The motor of an oven's blower is bolted under a steel plate, with 165 °C air above. Insulation on top of the plate is to keep that heat from the motor.

- Heights are from the plate's upper face, positions from the shaft's axis.
- A heat shield covers the space from 22 mm up.
- The unit is pushed up through a hole of 186 mm diameter in the tub's floor, and must pass it without scraping.
- The shaft is 14 mm thick here and turns at 2800 rpm; nothing may rub on it.
- Four weld nuts stand on a 115 mm circle at 45° to the axes, 16.2 mm over their corners and 6.5 mm high.
- Four posts of 7.1 mm diameter, 60 mm out on the axes, carry the shield.
- The insulation must keep its shape through years of vibration. 600 pieces a year are needed.

The space is a flat disc 22 mm high, so the pad is a disc too: 182 mm in diameter and 20 mm thick. It passes the 186 mm hole with 2 mm all round and fills the height but for 2 mm under the shield.

All holes go straight through, so the pad drops over everything that stands on the plate. The shaft's hole is 24 mm, which leaves 5 mm round the turning steel. The weld nuts have 20 mm holes, nearly 2 mm clear of their corners, and the posts have 14 mm holes. The pad then needs no exact placing before its cement sets.

Loose wool could creep into the shaft under vibration. Rigid ceramic fibre board keeps its edges, stands the temperature and can be routed to shape without a mould. It must be of the body-soluble kind (AES), as the dust of common refractory ceramic fibre can cause cancer. It is routed under dust extraction, and the cement is also brushed over the pad to bind what dust is left.

CAD program (CadQuery, mm):

```python
"""Blower insulation."""

import math
import cadquery as cq

SIDES = (-1, 1)
BOARD = 20
BLOWER_SHAFT = 12
BLOWER_CIRCLE = 115
BLOWER_BOLTS = [(a * BLOWER_CIRCLE / math.sqrt(8), b * BLOWER_CIRCLE / math.sqrt(8)) for a in SIDES for b in SIDES]
SHIELD_D = 182
SHIELD_POSTS = [place for s in SIDES for place in ((s * 60, 0), (0, s * 60))]

POST_HOLE = 14
BLOWER_PAD_HOLES = {2 * BLOWER_SHAFT: [(0, 0)], 20: BLOWER_BOLTS, POST_HOLE: SHIELD_POSTS}

pad = cq.Workplane("XY").circle(SHIELD_D / 2).extrude(BOARD)
for d, places in BLOWER_PAD_HOLES.items():
    pad = pad.cut(cq.Workplane("XY").pushPoints(places).circle(d / 2).extrude(BOARD))

result = pad
```
